Behind the rim gasket of a radiator cap sits a spring that keeps the rubber pressed on the neck while the cap's closing depth varies.

Sizes from the face where the shell supports this part, on the cap's axis:
- Support: flat, from 7.2 to 9.4 mm across. Beyond it the shell falls away, to 1.6 mm clear from 28 mm outward.
- Centre pin: 5.4 mm, with a 7 mm step level with the support. The part must slip over the pin and rest on the step.
- Gasket on the other side: 38.6 mm across, level when free.
- Neck lip: 30 to 36 mm in diameter. It pushes the rim back 0.5 to 1.1 mm, about 0.8 as a rule.
- Force on the lip: at least 30 N at the least travel, evenly round the circle.
- Room inside the shell: 43 mm across, entered between two lugs 40.2 mm apart.
- Glycol coolant may reach it. Yearly need: 500,000.

A disc with its centre held and its rim pushed back is a spring in itself, so a single stamping of hard 301 stainless strip, 0.2 mm thick, is enough. It is 39 mm across, which backs the whole gasket, and its 5.6 mm hole slips easily over the pin.

Bent toward a cone, a plain thin disc has its rim squeezed round the circumference and may wrinkle, which would press the gasket unevenly. A coined ring rib, 24 mm across, about 4.6 mm wide and 0.5 mm deep, stiffens it. The rib lies inside the lip's 30 mm bore and bulges toward the shell, so the gasket's side keeps its level sealing band. Flanks of 17° are shallow enough for hard strip.

I estimate about 80 N at the usual travel. The force at the least travel is still to be tested.

CAD program (CadQuery, mm):

```python
"""Spring disc."""

import math

import cadquery as cq

SHANK_D = 5.4
RIVET_PLAY = 0.2
DISC_D = 39
DISC_T = 0.2  # level when free: the neck's rim bends it back over the shell's support, 0.75 at about 80 N
RIB_D, RIB_W, RIB_H, RIB_R = 24, 4, 0.6, 2  # a ring rib inside the neck's lip keeps the bent disc's rim from wrinkling
DISC_LINE = [((SHANK_D + RIVET_PLAY) / 2, 0), ((RIB_D - RIB_W) / 2, 0), (RIB_D / 2, -RIB_H), ((RIB_D + RIB_W) / 2, 0), (DISC_D / 2, 0)]
line = DISC_LINE
t = DISC_T
radius = RIB_R

slope = math.atan2(RIB_H, RIB_W / 2)
sin, cos = math.sin(slope), math.cos(slope)


def face_line(offset):
    """Ends and tangent points of the disc's line, offset from mid-thickness."""
    (r0, _), (r1, _), (r2, z2), (r3, _), (r4, _) = line
    mid = t / 2
    bend = radius * math.tan(slope / 2)
    dr, dz = offset * sin, offset * cos
    z_shoulder = mid - bend * sin + dz
    z_rib = mid + z2 + radius * math.tan(slope) * sin + dz
    return [
        (r0, mid + offset),
        (r1 - bend, mid + offset),
        (r1 + bend * cos + dr, z_shoulder),
        (r2 - radius * sin + dr, z_rib),
        (r2 + radius * sin - dr, z_rib),
        (r3 - bend * cos - dr, z_shoulder),
        (r3 + bend, mid + offset),
        (r4, mid + offset),
    ]


top = face_line(t / 2)
bottom = face_line(-t / 2)

profile = cq.Workplane("XZ").moveTo(*bottom[0])
for p in (top, bottom[::-1]):
    profile = (
        profile.lineTo(*p[0])
        .lineTo(*p[1])
        .tangentArcPoint(p[2], relative=False)
        .lineTo(*p[3])
        .tangentArcPoint(p[4], relative=False)
        .lineTo(*p[5])
        .tangentArcPoint(p[6], relative=False)
        .lineTo(*p[7])
    )

result = profile.close().revolve(360, (0, 0, 0), (0, 1, 0))
```
